Two columns hold the beam of a small hydraulic coin-cell press over its aluminium block, and each must take 17 kN of pull without yielding. Measured up from the block's top face, the column enters a 17 mm pilot bore 5 mm deep, its mouth chamfered to 18 mm, with an M16 thread below it, down to 33 mm, and its other end fills a 23.5 mm socket in the beam whose floor lies at 149 mm, where an M14 screw reaches 24 mm further down; these two fits alone place the beam over the ram. Hands and wiped-off electrolyte touch it daily, and 600 are needed a year.

The column is a tie that also locates, so both ends need a true diameter as well as a thread. I turn it from C45 and grind the shank to 23.46 mm, which leaves 0.04 mm in the beam's socket. A 16.96 mm pilot centres the lower end, since a thread alone would not.

The shank is 149 mm long and ends against the socket's floor. Its shoulder bears on about 142 mm² of the block around the pilot's mouth, so the aluminium is clamped over a real area.

The weakest section is the 13 mm neck above the M16 thread: 17,000 / 133 = 128 MPa, far below the yield of C45. The M14 hole is tapped 28 mm deep, so the screw never bottoms.

Two flats 20 mm apart take a spanner for tightening. Chrome protects the steel from hands and electrolyte.

CAD program (FreeCAD, mm):

```python
"""Column."""

import math
import FreeCAD as App
import Part
from FreeCAD import Vector

RUN = 0.04  # running or locating clearance, taken off the shaft
BREAK = 0.3
EDGE = 0.5
DRILL_POINT = 118
BASE_H = 121
COLUMN_D = 23.5
COLUMN_THREAD, COLUMN_PILOT_D, COLUMN_PILOT_L, COLUMN_STUD, COLUMN_TAPPED = 16, 17, 4, 30, 28
FLAT_AF, FLAT_Z, FLAT_H = 20, 17, 16
BEAM_TOP = 290
BEAM_T = 22
BEAM_Z = BEAM_TOP - BEAM_T
BEAM_RECESS = 2
BEAM_SCREW = 14
COLUMN_L = BEAM_Z + BEAM_RECESS - BASE_H
COARSE = {4: 0.7, 6: 1, 8: 1.25, 10: 1.5, 12: 1.75, 14: 2, 16: 2}


def turned(points):
    """A solid of revolution about Z from its outline, (diameter, z) or (diameter, z, chamfer)."""
    corners = [Vector(p[0] / 2, 0, p[1]) for p in points]
    path = []
    for k, (point, corner) in enumerate(zip(points, corners)):
        if len(point) > 2:
            for other in (corners[k - 1], corners[(k + 1) % len(corners)]):
                path.append(corner + (other - corner).normalize() * point[2])
        else:
            path.append(corner)
    face = Part.Face(Part.makePolygon(path + [path[0]]))
    return face.revolve(Vector(0, 0, 0), Vector(0, 0, 1), 360)


def stud(d, pitch, shoulder, length):
    """A male thread from its relief at the shoulder to its chamfered tip; a negative length points down."""
    root, step = d - 1.5 * pitch, math.copysign(pitch, length)
    return [(root, shoulder), (root, shoulder + 2 * step), (d, shoulder + 2.75 * step), (d, shoulder + length - 0.75 * step), (root, shoulder + length)]


def step(d, start, end):
    return [(d, start), (d, end)]


def point(d, depth):
    """The cone that a drill leaves beyond its full diameter."""
    return [(0, depth + d / 2 / math.tan(math.radians(DRILL_POINT / 2)))]


def drilled(d, depth):
    """A blind coarse thread is drilled three pitches deeper."""
    return depth + round(3 * COARSE[d])


def tapped(d, depth, start=0):
    core = round(d - COARSE[d] + 0.001, 1)
    return step(d, start, depth) + step(core, depth, drilled(d, depth)) + point(core, drilled(d, depth))


def bore(top, points):
    """The hole of that outline, (diameter, depth), going down from the height top."""
    closed = [(0, points[0][1])] + points
    return turned([(d, top - depth) for d, depth in closed])


d, pilot = COLUMN_D - RUN, COLUMN_PILOT_D - RUN
column = turned([(0, COLUMN_L), (d, COLUMN_L, BREAK), (d, 0, EDGE), (pilot, 0), (pilot, -COLUMN_PILOT_L, EDGE),
                 *stud(COLUMN_THREAD, COARSE[COLUMN_THREAD], -COLUMN_PILOT_L, COLUMN_PILOT_L - COLUMN_STUD), (0, -COLUMN_STUD)])
for y in (-FLAT_AF / 2 - COLUMN_D, FLAT_AF / 2):
    column = column.cut(Part.makeBox(COLUMN_D, COLUMN_D, FLAT_H, Vector(-COLUMN_D / 2, y, FLAT_Z)))
column = column.cut(bore(COLUMN_L, tapped(BEAM_SCREW, COLUMN_TAPPED)))

result = column
Part.show(result)
```
